A controller board stands upright on the front of a robot's hollow column and has to come off easily for repair. Design the carrier between them.

Datum: on the column's flat front, level with the board's lower edge and on the column's centreline; x to the side, y up.
- Column: a flat about 26 mm wide, with pilots for 2.9 mm tapping screws at (0, 20) and (0, 50).
- Board: 53.3 x 68.6 mm and 1.6 thick, with M3 holes at (-16, 63.5), (16, 63.5), (-22, 5) and (7, 5).
- Solder tails stand up to 1.9 mm behind the board, almost anywhere on it.
- Plugs are pushed onto the board from the front by hand, and its screws will be undone many times.

We make two robots a year, with one carrier in each.

The column's flat is much narrower than the board, so the carrier is a 2 mm plate of the board's own outline, screwed to the flat through two holes on its centreline. Their heads end up behind the board, which comes off first.

Four posts stand under the board's holes and raise it 5.5 mm, which leaves 3.6 mm between the longest solder tail and the plate. The two column screws set this height: their pan heads are 2.4 mm high, which leaves 1.2 mm between tail and head. Posts of 3.6 mm would still clear the plate by 1.7 mm, but a 1.9 mm tail over a head would meet the steel 0.7 mm too early and could short the board. Each post is 8 mm across with a 4 mm bore for a heat-set M3 insert, so there is 2 mm of plastic round the metal. Brass threads stand repeated removal, which screws cut into plastic don't. The push of a plug goes through the posts into the plate.

Two windows, 12 x 40 mm, lighten the plate on both sides of the screws. It is printed in PETG, flat with the posts up, and needs no support.

The model, in CadQuery:

```python
"""Board tray."""

import cadquery as cq

INSERT_D = 4.0
BOARD_CLEAR = 3.2
BOARD_W, BOARD_H, BOARD_CORNER = 53.3, 68.6, 2  # the size of an Arduino Uno
BOARD_HOLES = [(-16, 63.5), (16, 63.5), (-22, 5), (7, 5)]
TRAY_T, TRAY_POST_D, TRAY_POST_H, TRAY_WINDOW, TRAY_SCREWS_Y = 2, 8, 5.5, (12, 40), (20, 50)  # the posts keep the solder tails off the column screws' heads

windows = (
    cq.Workplane("XY", origin=(0, BOARD_H / 2, 0))
    .rarray(BOARD_W / 2, 1, 2, 1)
    .rect(*TRAY_WINDOW)
    .extrude(TRAY_T)
    .edges("|Z")
    .fillet(3)
)
posts = cq.Workplane("XY").pushPoints(BOARD_HOLES).circle(TRAY_POST_D / 2).extrude(TRAY_T + TRAY_POST_H)

tray = (
    cq.Workplane("XY")
    .box(BOARD_W, BOARD_H, TRAY_T, centered=(True, False, False))
    .edges("|Z")
    .fillet(BOARD_CORNER)
    .cut(windows)
    .faces(">Z")
    .workplane(origin=(0, 0, 0))
    .pushPoints([(0, y) for y in TRAY_SCREWS_Y])
    .hole(BOARD_CLEAR)
    .union(posts)
    .faces(">Z")
    .workplane(origin=(0, 0, 0))
    .pushPoints(BOARD_HOLES)
    .hole(INSERT_D)
)

result = tray
```
